A crawler's track frame rocks 3.2° each way about a cross shaft, and this piece keeps its front end from being pushed sideways. It is welded to the frame's inner wall and slides up and down on an upright bar on the hull, 50 mm across the machine and 120 mm along it. The bar's centre is 205 mm from the frame's wall and 85 mm from the hull. It is 1600 mm ahead of the shaft and the piece's middle 50 mm above it; the bar itself can shift 1.25 mm along the machine. Lugs hold the bar, with faces 140 mm above and below that middle. The side force peaks at 96 kN either way, in sand and salt water without grease. Six are needed a year.

Sand between dry sliding faces calls for hard steel, so the loop is cut from 450 HB wear plate, 40 mm thick. Rocking moves it 1600 × tan 3.2° = 89 mm each way, and it has 120 mm before it meets a lug.

Its window is 53 by 140 mm. Across the machine that leaves 1.5 mm a side, which holds the frame closely. Along the machine it leaves 10 mm: the arc takes about 5.3 mm, the loop's own tilt 1.1 mm and the bar's shift 1.25 mm.

The nose toward the hull is 38.5 mm deep and ends 20 mm short of the hull. Corner reliefs let a square bar seat, and leave 34.5 mm. There 96 kN gives about 96 000 × 140 / 12 / (40 × 34.5² / 6) = 141 MPa. The root widens to 260 mm for its weld.

CAD program (build123d, mm):

```python
"""Guide loop. Set true to the hull's lugs and welded to the frame's inner wall, toward +x. A peak push on one corner of the blade puts 96 kN on it."""

from math import hypot
from build123d import *

def corners_of(width, height, centre=(0, 0)):
    return [(centre[0] + u * width / 2, centre[1] + v * height / 2) for u in (-1, 1) for v in (-1, 1)]


TRACK_X = 1100
FRAME_HALF = 150
GUIDE_AT = (745, -2220)
GUIDE_BAR = (50, 120)
GUIDE_LOOP_T = 40
LOOP_PLAY = (1.5, 10)


def top(z=0):
    return Plane.XY.offset(z)


def outline(*corners):
    """A polygon; a third number rounds that corner."""
    with BuildSketch() as sketch:
        Polygon(*[corner[:2] for corner in corners], align=None)
        for u, v, *radius in corners:
            if radius and radius[0]:
                fillet(min(sketch.vertices(), key=lambda p: hypot(p.X - u, p.Y - v)), radius[0])
    return sketch.sketch


def panel(u0, u1, v0, v1, r=0):
    return outline((u0, v0, r), (u1, v0, r), (u1, v1, r), (u0, v1, r))


def discs(d, spots=((0, 0),)):
    with BuildSketch() as sketch:
        with Locations(*spots):
            Circle(d / 2)
    return sketch.sketch


def pad(plane, sketch, start, end, mode=Mode.ADD):
    """Extrudes a sketch between two distances from a plane."""
    extrude(plane.offset(start) * sketch, end - start, dir=plane.z_dir, mode=mode)


def plate(plane, sketch, t, mode=Mode.ADD):
    pad(plane, sketch, -t / 2, t / 2, mode)


def cut(plane, sketch, start=-4000, end=4000):
    pad(plane, sketch, start, end, Mode.SUBTRACT)


def guide_window(across, along):
    """Round the guide bar, with so much play on each side, and with relieved corners."""
    x, y = GUIDE_BAR[0] / 2 + across, GUIDE_BAR[1] / 2 + along
    cut(top(), panel(-x, x, -y, y))
    cut(top(), discs(12, corners_of(2 * x - 4, 2 * y - 4)))


root = TRACK_X - FRAME_HALF - GUIDE_AT[0]
with BuildPart() as loop:
    plate(top(), outline((root, -130), (root, 130), (-65, 110, 40), (-65, -110, 40)), GUIDE_LOOP_T)
    guide_window(*LOOP_PLAY)

result = loop.part
```
